- Links the shoulder joint of a desktop robot arm to the square tube of its upper arm.
- Datum: the joint axis, with x along the arm.
- Joint: a servo horn and an idler disc, both 20 mm across, face outward 25 mm each side of the middle. The horn has four M3 threads and the idler four M2.5, each on a 14 mm circle. Their centre screws have heads up to 5.7 mm wide.
- Tube: 24 mm square, its end at x = 44.5 mm, with four M3 threads at ±8 × ±8 mm.
- Four flat leads leave the tube through a grommet that needs a 12 mm hole, then bow round behind the servo.
- The servo's upper corners reach 13.5 mm from the axis.
- Motion: 90° each way from upright. Load: 1.96 N·m at stall.
- Quantity: 2,000 a year.

One strip of 2 mm 5052-H32, laser-cut and bent four times, takes both sides of the joint and the tube's end. The legs measure 54 mm over their outsides and are 25 mm wide, with round ends about the axis.

They run parallel to x = 29 mm and then lean in by 22.5°. At the web the corners are 40 mm apart instead of 52 mm, so only 8 mm of web stands free on each side of the tube instead of 14 mm. The knees are bent before the web's corners.

The web's inner face is at 42.5 mm, which leaves 29 mm to the servo's corners for the bow of leads. A 3 mm tie hole lies in each leg, and the slanted walls have two 2 mm holes each.

At stall the horn's screws take 1.96/(4 × 0.007) = 70 N each. At the tube, two screws 20 mm from its far edge take 1.96/(2 × 0.020) = 49 N each.

The model, in CadQuery:

```python
"""Shoulder bracket."""

from math import cos, radians, sin, tan
import cadquery as cq

SHEET, BEND_R = 2, 2
CLEAR = {2: 2.2, 2.5: 2.7, 3: 3.3, 4: 4.4}
HORN_TOP = 25
HORN_R = 7
HORN_HOLES = [(HORN_R, 0), (-HORN_R, 0), (0, HORN_R), (0, -HORN_R)]
CENTRE_HOLE, SPARE_HOLE = 6.5, 2
TIE_HOLE = 3
FORK_W, FORK_MID = 25, HORN_TOP + SHEET / 2
SHOULDER_KNEE, SHOULDER_WEB, SHOULDER_LEAN = 29, 44.5, 22.5
SHOULDER_TIE = 22
SLANT_HOLE_X = 37.5
SLANT_HOLE_Z = 7.5
TUBE_PORT = 8
TUBE_HOLES = [(a * TUBE_PORT, b * TUBE_PORT) for a in (-1, 1) for b in (-1, 1)]
CABLE_HOLE = 12


def both_sides(half):
    return [(x, -y) for x, y in half] + half[::-1]


# The legs start well behind the hub; the fork's side outline trims them.
SHOULDER_LINE = both_sides([(-FORK_W, FORK_MID), (SHOULDER_KNEE, FORK_MID),
                            (SHOULDER_WEB - SHEET / 2, FORK_MID - (SHOULDER_WEB - SHEET / 2 - SHOULDER_KNEE) * tan(radians(SHOULDER_LEAN)))])


def polar(r, angle):
    return r * cos(radians(angle)), r * sin(radians(angle))


def diagonals(r):
    return [polar(r, 45 + 90 * k) for k in range(4)]


def bent_block(line, radius):
    """The block within one face of the bent sheet, its corners rounded to that face's bend radius."""
    return (
        cq.Workplane("XY")
        .polyline(line)
        .close()
        .offset2D(-(BEND_R + SHEET / 2))
        .offset2D(radius, "arc")
        .extrude(FORK_W / 2, both=True)
    )


def hub_holes(depth):
    """Four screws into a horn or idler, four spare holes, and the way to the centre screw."""
    return (
        cq.Workplane("XZ")
        .circle(CENTRE_HOLE / 2)
        .pushPoints(HORN_HOLES)
        .circle(CLEAR[2.5] / 2)
        .pushPoints(diagonals(HORN_R))
        .circle(SPARE_HOLE / 2)
        .extrude(depth, both=True)
    )


def horn_holes():
    """The leg on the horn's side takes M3 screws."""
    return (
        cq.Workplane("XZ")
        .workplane(offset=-HORN_TOP)
        .pushPoints(HORN_HOLES)
        .circle(CLEAR[3] / 2)
        .extrude(-SHEET)
    )


def fork(line, web, tie):
    """A U that straddles a servo: the joint's axis is y, the web lies at +x and is screwed to the arm tube."""
    reach = FORK_MID + SHEET
    outline = (
        cq.Workplane("XZ")
        .circle(FORK_W / 2)
        .extrude(reach, both=True)
        .union(cq.Workplane("XZ").box(web, FORK_W, 2 * reach, centered=(False, True, True)))
    )
    tie_hole = cq.Workplane("XZ").center(tie, 0).circle(TIE_HOLE / 2).extrude(reach, both=True)
    web_holes = (
        cq.Workplane("YZ")
        .workplane(offset=web)
        .circle(CABLE_HOLE / 2)
        .pushPoints(TUBE_HOLES)
        .circle(CLEAR[3] / 2)
        .extrude(-SHEET)
    )
    return (
        bent_block(line, BEND_R + SHEET)
        .cut(bent_block(line, BEND_R))
        .intersect(outline)
        .cut(hub_holes(reach))
        .cut(tie_hole)
        .cut(horn_holes())
        .cut(web_holes)
    )


def slant_planes():
    """The mid-planes of the shoulder bracket's two slanted walls, centred between their holes."""
    y = FORK_MID - (SLANT_HOLE_X - SHOULDER_KNEE) * tan(radians(SHOULDER_LEAN))
    out_y, out_x = polar(1, SHOULDER_LEAN)
    return [cq.Plane(origin=(SLANT_HOLE_X, side * y, 0), xDir=(0, 0, 1), normal=(out_x, side * out_y, 0)) for side in (-1, 1)]


bracket = fork(SHOULDER_LINE, SHOULDER_WEB, SHOULDER_TIE)
for plane in slant_planes():
    bracket = bracket.cut(
        cq.Workplane(plane)
        .workplane(offset=SHEET / 2)
        .pushPoints([(-SLANT_HOLE_Z, 0), (SLANT_HOLE_Z, 0)])
        .circle(SPARE_HOLE / 2)
        .extrude(-SHEET)
    )

result = bracket
```
